Two of these scoops slide under an opponent and lift weight off its wheels; each lies flat on the robot's cover, whose top is 50.5 mm above the floor, and reaches down ahead of it. From the cover's front edge, an M2 screw holds it 2.5 mm back and an M4 screw 94 mm back, both on its centreline, and between 25.5 and 92 mm back it must also cover the edge of a loose panel 2 mm inboard of that line. The tips must touch the floor no more than 75 mm ahead of the edge, and the neighbouring scoop's centreline is 39 mm away. Each carries 0.115 kg and takes 37 N at the tips, backward when it meets a wall or upward when it is flicked from below; ten are made a year.

The worst load is 37 N upward at the tips, 61 mm ahead of the M2 hole. The handle is 7.2 mm wide there, and the hole leaves 4.8 mm. In 2 mm sheet that gives 37 x 61 / 3.2 = 710 MPa. I therefore laser-cut the blank from 420 stainless, bend it, and harden it to 46 HRC. The M2 hole's edge is only 1.3 mm from the neck's bend, which would pull it out of round, so I leave that hole out of the blank and drill it between bending and hardening.

The neck bends down by 70 degrees. The bowl and tines then curve back until they meet the floor at 17.5 degrees, 58.5 mm ahead of the cover. The tips are ground flat to the floor, so they start as a thin edge that slips under a chassis.

The head is 24.4 mm wide, which leaves 14.6 mm to its neighbour, and has four tines at 5.9 mm pitch. The slots narrow to 1.5 mm, the finest cut I plan in this gauge. The handle widens to nearly 17 mm towards the M4 screw and covers the panel's edge all along. A line 0.3 mm wide is engraved round its broad end.

CAD program (build123d, mm):

```python
"""Fork."""

from math import cos, radians, sin
from build123d import *

UP = (Align.CENTER, Align.CENTER, Align.MIN)
M2_CLEAR = 2.4
M4_CLEAR = 4.5
LID_T = 2.5
LID_Z = 48
LID_TOP = LID_Z + LID_T
FORK_Y = 19.5
FORK_T = 2
NECK_SCREW_X, HANDLE_SCREW_X, HANDLE_L, NECK_HALF = 2.5, 94, 105, 3.5
NECK_R, NECK_ANGLE, NECK_L = 5, 70, 19.7
BOWL_R, BOWL_ANGLE, BOWL_FLAT, TINE_R, TINE_ANGLE = 33, 40, 2.5, 66, 12.5
TIP_ANGLE, TIP_LAND = NECK_ANGLE - BOWL_ANGLE - TINE_ANGLE, 0.2  # the tips rest on the floor: they are lapped on a flat plate until all four wheels touch
HANDLE = [(0, NECK_HALF, 0), (55, 5.5, 400), (HANDLE_L, 9, 8.3)]  # x, half width, corner radius
BORDER_FROM, BORDER_INSET, BORDER_W, BORDER_DEPTH = 50, 2.2, 0.3, 0.3  # the line round the handle's broad end
SHOULDER = [(0, NECK_HALF, 0), (15.5, NECK_HALF, 16), (29, 12.2, 22), (56, 12.2, 200)]  # along the head, half width, radius
SLOT_ROOT, TAPER_FROM, TINE_PITCH, TIP_W, SLOT_MOUTH = 37.5, 70, 5.9, 2.4, 2.1
SLOT_W = 1.5


def rounded(corners):
    """A face from (x, y, radius) corners."""
    with BuildSketch(mode=Mode.PRIVATE) as outline:
        Polygon(*[c[:2] for c in corners], align=None)
        for x, y, radius in corners:
            if radius:
                fillet(outline.vertices().sort_by_distance((x, y, 0))[0], radius)
    return outline.face()


def symmetric(corners):
    """Corners of one half, followed by their mirror image about the x axis."""
    return corners + [(x, -y, radius) for x, y, radius in reversed(corners)]


FORK_PATH = [(radians(NECK_ANGLE) * (NECK_R + FORK_T / 2), NECK_ANGLE), (NECK_L, 0),
             (radians(BOWL_ANGLE) * (BOWL_R + FORK_T / 2), -BOWL_ANGLE), (BOWL_FLAT, 0),
             (radians(TINE_ANGLE) * (TINE_R + FORK_T / 2), -TINE_ANGLE)]


def fork_point(along, lift=0.0):
    """(x, z) of the head, so far along its middle fibre and so far above it."""
    x, z, slope = 0.0, FORK_T / 2, 0.0
    for length, turn in [*FORK_PATH, (along, 0)]:
        step = min(along, length)
        bend = radians(turn) * step / length if step else 0
        chord = step * sin(bend / 2) / (bend / 2) if bend else step
        x, z = x - chord * cos(slope + bend / 2), z - chord * sin(slope + bend / 2)
        slope, along = slope + bend, along - step
    return x - lift * sin(slope), z + lift * cos(slope)


BENT_L = sum(length for length, _ in FORK_PATH)
HEAD_L = BENT_L + (LID_TOP + fork_point(BENT_L, FORK_T / 2)[1] - TIP_LAND) / sin(radians(TIP_ANGLE))


def head_corners():
    """Half of the flat head, from the neck round two tines to the middle slot."""
    def tip(y):
        return [(HEAD_L, y + TIP_W / 2, 0.9), (HEAD_L, y - TIP_W / 2, 0.9)]

    def flank(y, side):
        return [(TAPER_FROM, y + side * SLOT_MOUTH / 2, 60), (SLOT_ROOT, y + side * SLOT_W / 2, 0.7)][::side]

    return [*SHOULDER, *tip(1.5 * TINE_PITCH), *flank(TINE_PITCH, 1), *flank(TINE_PITCH, -1), *tip(0.5 * TINE_PITCH), *flank(0, 1)]


def border_line():
    """An open line that follows the handle's edge."""
    inner = rounded(symmetric(HANDLE)).outer_wire().offset_2d(-BORDER_INSET)
    return Wire([edge for edge in inner.edges() if edge.center().X > BORDER_FROM])


view = Plane(origin=(0, 0, 0), x_dir=(-cos(radians(55)), 0, -sin(radians(55))), z_dir=(-sin(radians(55)), 0, cos(radians(55))))

def seen(p):
    """A point of the flat head, as it lies after bending, seen square to the bowl."""
    x, z = fork_point(p.X, (FORK_T - TIP_LAND) / 2 * max(0, (p.X - SLOT_ROOT) / (HEAD_L - SLOT_ROOT)))
    return Vector(x, 0, z).dot(view.x_dir), p.Y

flat = rounded(symmetric([(-NECK_R, NECK_HALF, 0), *head_corners()[1:]]))
border = Pos(0, 0, FORK_T) * Face(border_line().offset_2d(BORDER_W / 2))
with BuildPart() as fork:
    with BuildSketch(Plane.XZ):  # neck, bowl and tines from the side
        with BuildLine():
            for lift in (-FORK_T / 2, FORK_T / 2):
                start = 0
                for length, turn in [*FORK_PATH, (HEAD_L - BENT_L + FORK_T, 0)]:
                    a, b, c = (fork_point(start + f * length, lift) for f in (0, 0.5, 1))
                    ThreePointArc(a, b, c) if turn else Line(a, c)
                    start += length
            for along in (0, start):
                Line(fork_point(along, -FORK_T / 2), fork_point(along, FORK_T / 2))
        make_face()
    extrude(amount=FORK_Y, both=True)
    with BuildSketch(view):  # shoulders and tines from above
        with BuildLine():
            for edge in flat.edges():
                points = [seen(edge @ (k / 8)) if (edge @ (k / 8)).X > 0 else ((edge @ (k / 8)).X, (edge @ (k / 8)).Y) for k in range(9)]
                Line(points[0], points[-1]) if abs(points[0][1] - points[-1][1]) < 1e-6 or abs(points[0][0] - points[-1][0]) < 1e-6 else Spline(*points)
        make_face()
    extrude(amount=HEAD_L, both=True, mode=Mode.INTERSECT)
    extrude(rounded(symmetric(HANDLE)), amount=FORK_T, dir=(0, 0, 1))
    extrude(border, amount=BORDER_DEPTH, dir=(0, 0, -1), mode=Mode.SUBTRACT)
    split(bisect_by=Plane.XY.offset(-LID_TOP))  # the tips are ground flat to the floor
    for x, d in ((NECK_SCREW_X, M2_CLEAR), (HANDLE_SCREW_X, M4_CLEAR)):
        with Locations((x, 0, 0)):
            Cylinder(d / 2, FORK_T, align=UP, mode=Mode.SUBTRACT)

result = fork.part
```
